- Holds a radio and satellite antenna above a tail fairing, so that a surfaced vehicle can be reached.
- The antenna is a potted rod, 19.8 mm in diameter and 190 mm long. Its connector is at its lower end and mates 30 mm below the fairing's top.
- The fairing has a round socket, 28.4 mm in diameter and 31 mm deep. An M5 set screw enters it from the side, 15 mm below the top.
- Radio signals must pass in every direction.
- Depth 500 m, so 5.0 MPa from outside; water flows past at 2 m/s.
- Must come out for a change of antenna.
- Yearly need: three.

A metal tube would screen the antenna, so the mast is turned from PVC rod. It stands 204 mm above the fairing, with a foot of 28 mm that goes 30 mm into the socket and a 34 mm body whose shoulder rests on the fairing.

The bore is 20 mm and blind. It gives the antenna 0.1 mm a side for glue, so the two are changed together, and runs 12 mm past its tip. Should air stay there, the wall sees 2 × 5.03 × 18.5²/(18.5² − 10²) = 14 MPa at depth, well below PVC's strength of about 50.

Drag at 2 m/s is about 17 N. At the foot that makes 1.7 N·m, or 1 MPa, so stiffness isn't in question. The set screw bears on the 4 mm wall of the foot, which has the antenna behind it.

The top is rounded so that lines slide off. A 37 mm collar lies 32 mm below the top.

The model, in FreeCAD:

```python
"""Mast."""

import math

import FreeCAD as App
import Part
from FreeCAD import Vector

FIN_CAP_TOP = 480
MAST_D = 34
MAST_TOP = 684
MAST_FOOT = 28
SOCKET_L = 30
MAST_L, MAST_BORE, MAST_COLLAR = MAST_TOP - FIN_CAP_TOP, 20, (50, 32)  # the collar, from the top


def polyline(points):
    """The straight edges through (radius, z) points."""
    return Part.makePolygon([Vector(x, 0, z) for x, z in points]).Edges


r, top, hollow, (low, high) = MAST_D / 2, MAST_L, MAST_BORE / 2, MAST_COLLAR
outside = polyline([(hollow, -SOCKET_L), (MAST_FOOT / 2 - 1, -SOCKET_L), (MAST_FOOT / 2, 1 - SOCKET_L), (MAST_FOOT / 2, 0), (r, 0), (r, top - low - 2), (r + 1.5, top - low), (r + 1.5, top - high),
                    (r - 1, top - high + 2), (r - 1, top - 10)])
bow = 10 * math.sqrt(0.5)
shoulder = Part.Arc(Vector(r - 1, 0, top - 10), Vector(r - 11 + bow, 0, top - 10 + bow), Vector(r - 11, 0, top)).toShape()
inside = polyline([(r - 11, top), (0, top), (0, top - high + 0.6 * hollow), (hollow, top - high), (hollow, -SOCKET_L)])

section = Part.Face(Part.Wire(outside + [shoulder] + inside))
mast = section.revolve(Vector(0, 0, 0), Vector(0, 0, 1), 360)

result = mast
Part.show(result)
```
